This fitting joins a rubber vacuum bellows to a robot's port. Heights are in mm below the face that carries its sealing washer.

- Port, above: M18 x 1, 9 deep, flat seat 27 across.
- Washer: 22.8 outside, 18.2 bore, steel core 1.2 thick. A rubber keeper lip of 16.6 bore at mid-thickness must snap behind the thread.
- Clamping sleeve, from below: plain end 14.6 across and 2.2 long, stopping at 1.0; M16 x 1 thread from 3.9 to 6.6; clamping shoulder at 8.4; bore 13.
- Bellows neck: 20.8 across, with an inward flange 1.8 thick, to be squeezed to 1.4 and kept from rolling outward. It flares from 9.4, to 21.7 across at 10.
- Loads: 28 N pull; 5.5 N sideways at 19; sleeve tightened to 1.5 N m.
- Air passage at least 110 mm²; mass at most 11 g.
- Tightened with a standard spanner.
- 20,000 a year, indoors.

Mass picks the metal: this shape weighs about 9 g in aluminium 6061-T6 and would weigh 29 g in brass. It is turned from bar in two chuckings. The first cuts the washer's face, the relief and the M18 thread together, so the face is square to the thread. The second cuts the recess and socket from one zero, because their floors set the rubber's squeeze.

The sleeve's shoulder sits at 8.4 mm, so the recess floor goes at 7.0 mm and leaves the 1.4 mm gap. The recess is 21 mm across, 0.1 mm a side over the neck, and its wall backs the flange. The socket's thread stops 1.5 mm short of its floor, less than the sleeve's 2.2 mm plain end, so the sleeve seats first.

A 13.2 mm bore passes 137 mm² and leaves 1.6 mm of wall at the 16.4 mm relief, where the keeper lip snaps in. Milled flats at 23 mm leave 1 mm beside the recess.

The model, in CadQuery:

```python
"""Adapter. The underside of its body lies on z = 0 and the washer's face on z = 10, so a height in the brief is 10 - z."""

import math
import cadquery as cq

NECK_H = 3
BODY_D = 25.5
BODY_H = 10
BODY_CHAMFER = 0.4
FLATS = 23  # for a 23 mm spanner
THREAD_D = 18  # ISO 261 M18 x 1, class 6g
THREAD_PITCH = 1
THREAD_CHAMFER = 0.7
STUB_H = 8
RELIEF_D = 16.4  # DIN 76 diameter for a pitch of 1
RELIEF_W = 1.1
RELIEF_R = 0.4
BORE_D = 13.2
BORE_CHAMFER = 0.3
RECESS_D = 21  # its wall keeps the clamped flange from rolling out
RECESS_CHAMFER = 0.5
SOCKET_THREAD_D = 16  # ISO 261 M16 x 1, class 6H/6h, for the sleeve
SOCKET_FLOOR = 9  # the sleeve stops here, so the flange's squeeze does not depend on torque
SOCKET_RUN_OUT = 1.5
STUB_TOP = BODY_H + STUB_H
THREAD_FOOT = BODY_H + RELIEF_W + (THREAD_D - RELIEF_D) / 2
SOCKET_CORE_D = SOCKET_THREAD_D - THREAD_PITCH
SOCKET_THREAD_END = SOCKET_FLOOR - SOCKET_RUN_OUT


def corners(sketch, points):
    """The sketch with its vertices at these (radius, height) points selected."""
    return sketch.reset().vertices().filter(
        lambda v: any(math.dist((v.X, v.Y), p) < 1e-4 for p in points)
    )


body = [(BODY_D / 2, 0), (BODY_D / 2, BODY_H)]
relief = [(RELIEF_D / 2, BODY_H), (RELIEF_D / 2, BODY_H + RELIEF_W)]
stub = [(THREAD_D / 2, THREAD_FOOT), (THREAD_D / 2, STUB_TOP)]
bore = [(BORE_D / 2, STUB_TOP), (BORE_D / 2, SOCKET_FLOOR)]
socket = [(SOCKET_CORE_D / 2, SOCKET_FLOOR), (SOCKET_CORE_D / 2, SOCKET_THREAD_END),
          (SOCKET_THREAD_D / 2, SOCKET_THREAD_END), (SOCKET_THREAD_D / 2, NECK_H)]
recess = [(RECESS_D / 2, NECK_H), (RECESS_D / 2, 0)]

section = cq.Sketch().polygon([*body, *relief, *stub, *bore, *socket, *recess, body[0]])
section = corners(section, relief + socket[:1] + recess[:1]).fillet(RELIEF_R)
section = corners(section, body).chamfer(BODY_CHAMFER)
section = corners(section, stub[1:]).chamfer(THREAD_CHAMFER)
section = corners(section, bore[:1]).chamfer(BORE_CHAMFER)
section = corners(section, recess[1:]).chamfer(RECESS_CHAMFER)
section.reset()

adapter = cq.Workplane("XZ").placeSketch(section).revolve(360, (0, 0, 0), (0, 1, 0))

# Spanner flats
flats = (
    cq.Workplane("XY")
    .rarray(1, FLATS + BODY_D, 1, 2)
    .rect(BODY_D, BODY_D)
    .extrude(BODY_H)
)

result = adapter.cut(flats)
```
